A child closes a toy vise with this screw. All depths are from the moving jaw's outer face.
- The jaw has a 16.7 mm eye in a 3.1 mm wall. Behind it six sprung claws narrow to 13.9 mm at their tips, 17.2 mm deep. The screw must push the jaw in, and draw it out by these claws.
- The nut is ABS and has about four full turns: 16 mm, 4 mm pitch, right hand, 30° flanks, 1.5 mm deep. It lies 38 to 58 mm deep with the vise shut, and 63 to 83 mm deep with it open.
- Up to 100 mm of depth is free.
- The screw is turned by hand, with 0.3 N m from fingertips and 1 N m at most, which makes 230 N.
- Outside, it may stand 40 mm proud of the jaw.
- One per toy, 100,000 a year.

Shaft and handle are one PP piece, split in the plane that holds them both, so there is no pin to lose. The shank is 86 mm long and still fills the nut at full opening.

A 26 mm flange pushes on the jaw's wall. Behind it the shaft narrows to a 13.4 mm neck, where the claws close in. A 16.3 mm collar follows, 0.25 mm behind their tips, and draws the jaw back.

The handle is 87 mm long, with knobs 71 mm apart at their middles: 1 N m takes 14 N on each. Its bar is a cross, the knobs are cupped, and stem and hub are grooved from both sides, which leaves no section much over 4 mm. The thickest, the knobs' floors and the shaft's wall under the flange, may still sink a little. A core from the tip hollows the shank, and flats set the thread's crests 0.4 mm back at the mould's seam. The seam still crosses the flanks, so the mould must close there without flash. The grooved stem is the weak place in twist, and I would test it at 1 N m.

The part in build123d (millimetres):

```python
"""Vise screw. Its flange pushes the jaw shut, and its collar draws it open by the claws.
z = 0 is the jaw's outer face, and depths run toward -Z. JAW_Y and VISE_NUT_Y are places in the whole toy, with the vise 1 mm open."""

import math
from build123d import *

DRAFT, BORE_DRAFT = 1, 0.6
FACE_CONE = 2  # draft of round faces that stand square to a mould's parting
TIGHT = 0.03  # what a tight screw is drawn into its mate
THREAD_D, PITCH, THREAD_DEPTH, FLANK, GROOVE_FLOOR = 16, 4, 1.5, 30, 1.3
THREAD_PLAY, END_PLAY = 0.7, 0.5  # on the diameter and along the axis
HOLE_D = THREAD_D + THREAD_PLAY
THREAD_FLAT = 7.6  # half the width across the flats, which set the thread's crests back at the mould's seam
CORE_D = 9.8  # screws are cored from the tip
VISE_NUT_L = 20
BENCH_WALL = 2.4
JAW_Y = -145
JAW_WALL = 3.1  # the jaw's outer wall, which takes the flange's push
VISE_NUT_Y, VISE_SCREW_L = -105.6, 86
CLAW_END = 17.2
CLAW_CATCH = 1.2
COLLAR_D, COLLAR_L, COLLAR_PLAY = 16.3, 2, 0.25
FLANGE_D, FLANGE_T = 26, 2.4
STEM_D, STEM_GROOVES, STEM_GROOVE_W, STEM_GROOVE_L = 12.5, (-3.2, 0, 3.2), 1.6, 15.4  # the grooves run up to the hub
HUB_Z, HUB_D, HUB_L = 27, 16.5, 21.5
HUB_SLOT_L, HUB_SLOT_W, HUB_SLOT_AT = 16.5, 3.6, 2.7
BAR_W, BAR_H, BAR_T = 9.5, 8, 2.6
KNOB_AT, KNOB_D, KNOB_H, KNOB_CUP, KNOB_FLOOR, KNOB_EDGE = 35.5, 16, 8, 11, 2, 0.8
HANDLE_TURN = 125
SIDES = (1, -1)


def tan(degrees):
    return math.tan(math.radians(degrees))


def turned(*profile):
    """A solid about Z through points (r, z), closed along the axis."""
    with BuildPart() as solid:
        with BuildSketch(Plane.YZ):
            Polygon((0, profile[0][1]), *profile, (0, profile[-1][1]), align=None)
        revolve(axis=Axis.Z)
    return solid.part


def tapered(d, z0, z1, draft=DRAFT):
    """A round boss or pin, d across at z0, that narrows toward z1."""
    return turned((d / 2, z0), (d / 2 - abs(z1 - z0) * tan(draft), z1))


def groove_width(r):
    return GROOVE_FLOOR + 2 * (r - THREAD_D / 2 + THREAD_DEPTH) * tan(FLANK)


def helix_turn(inner, outer, thinner, degrees):
    """The thread's groove between two radii, made thinner; its middle passes +X at z = 0."""
    with BuildPart() as turn:
        with BuildLine():
            Helix(PITCH, PITCH * degrees / 360, inner)
        with BuildSketch(Plane.XZ):
            a, b = (groove_width(inner) - thinner) / 2, (groove_width(outer) - thinner) / 2
            Polygon((inner, -a), (outer, -b), (outer, b), (inner, a), align=None)
        sweep(is_frenet=True)
    return Location((0, 0, -PITCH * degrees / 720), (0, 0, -degrees / 2)) * turn.part


def seated(height):
    """The angle at which a screw draws tight, its head this high above the middle of the inside thread."""
    return (height - END_PLAY / 2 + TIGHT) * 360 / PITCH % 360


def threaded_shank(start, end, phase=0.0):
    """Thread from start to end under the head, with a chamfered tip and two flats; phase turns the helix."""
    r, root = THREAD_D / 2, THREAD_D / 2 - THREAD_DEPTH
    groove, shift = helix_turn(root, r + 0.3, 0, 360), -PITCH * (phase % 360) / 360
    with BuildPart() as shank:
        add(turned((r, -start), (r, 2 - end), (root - 0.3, -end)))
        with Locations(*[(0, 0, shift - k * PITCH) for k in range(int(start // PITCH) - 1, int(end // PITCH) + 2)]):
            add(groove, mode=Mode.SUBTRACT)
        Box(2 * THREAD_D, 2 * THREAD_FLAT, 3 * end, mode=Mode.INTERSECT)
    return shank.part


def screw_core(end):
    return tapered(CORE_D, -end - 1, -0.2, BORE_DRAFT)


def flange(d, thick, hole):
    """A disc that bears at z = 0 round a hole; its faces are slightly coned, so that it draws sideways."""
    r, slope = d / 2, tan(FACE_CONE)
    with BuildPart() as disc:
        with BuildSketch(Plane.YZ) as section:
            Polygon((0, -hole / 2 * slope), (r, (r - hole / 2) * slope), (r, thick), (0, thick + r * slope), align=None)
            fillet(section.vertices().group_by(Axis.X)[-1], 0.5)
        revolve(axis=Axis.Z)
    return disc.part


def vise_handle():
    """Ribbed stem and hub, cross-shaped bar and cupped knobs: all cored from the two mould halves."""
    r, end = HUB_D / 2, HUB_L / 2
    with BuildPart() as bar:
        for wide, high in ((BAR_W, BAR_T), (BAR_T, BAR_H)):
            with BuildSketch(Plane.YZ):
                with Locations((0, HUB_Z)):
                    Rectangle(2 * KNOB_AT - high / 2, wide)
            extrude(amount=high / 2, taper=FACE_CONE, both=True)
    with BuildPart() as knob:
        with BuildSketch() as barrel:
            rim = KNOB_D / 2 - 0.7
            Polygon((-KNOB_H, 0), (KNOB_H, 0), (KNOB_H, rim), (0, KNOB_D / 2), (-KNOB_H, rim), align=None)
            fillet([v for v in barrel.vertices() if abs(v.Y - rim) < 0.01], KNOB_EDGE)
        revolve(axis=Axis.X)
    with BuildPart() as handle:
        add(turned((STEM_D / 2, 1), (STEM_D / 2, HUB_Z - 2)))
        with BuildSketch(Plane.YZ):
            cone = end - r * tan(FACE_CONE)
            Polygon((-end, HUB_Z), (end, HUB_Z), (cone, HUB_Z + r), (-cone, HUB_Z + r), align=None)
        revolve(axis=Axis((0, 0, HUB_Z), (0, 1, 0)))
        add(bar.part)
        with Locations(*[(0, s * KNOB_AT, HUB_Z) for s in SIDES]):
            add(knob.part)
        for side in SIDES:
            mouth = Plane.YZ.offset(side * (r + 0.5))
            with BuildSketch(mouth):
                with Locations(*[(0, HUB_Z + s * HUB_SLOT_AT) for s in SIDES]):
                    RectangleRounded(HUB_SLOT_L, HUB_SLOT_W, 1)
                with Locations(*[(y, FLANGE_T + 0.8) for y in STEM_GROOVES]):
                    Rectangle(STEM_GROOVE_W, STEM_GROOVE_L, align=(Align.CENTER, Align.MIN))
            extrude(amount=side * (BAR_T / 2 - r - 0.5), taper=DRAFT, mode=Mode.SUBTRACT)
            with BuildSketch(mouth):
                with Locations(*[(s * KNOB_AT, HUB_Z) for s in SIDES]):
                    Circle(KNOB_CUP / 2)
            extrude(amount=side * (KNOB_FLOOR - r - 0.5), taper=3, mode=Mode.SUBTRACT)
        circles = handle.edges().filter_by(GeomType.CIRCLE)
        fillet([e for e in circles if abs(e.radius - KNOB_CUP / 2) < 0.5 and abs(e.center().Y) > KNOB_AT / 2], KNOB_EDGE)
    return handle.part


r, collar = COLLAR_D / 2, CLAW_END + COLLAR_PLAY
neck = r - CLAW_CATCH - COLLAR_PLAY
phase = seated(VISE_NUT_Y - JAW_Y + VISE_NUT_L / 2) - HANDLE_TURN
with BuildPart() as screw:
    add(threaded_shank(collar + COLLAR_L - 0.3, VISE_SCREW_L, phase))
    add(turned((r, 1), (r, -JAW_WALL), (neck, -JAW_WALL - BENCH_WALL), (neck, 0.05 - collar), (r, -collar), (r, -collar - COLLAR_L),
               (r - THREAD_DEPTH - 0.5, -collar - COLLAR_L - 1)))
    add(flange(FLANGE_D, FLANGE_T, HOLE_D))
    add(vise_handle())
    add(screw_core(VISE_SCREW_L), mode=Mode.SUBTRACT)

result = screw.part
```
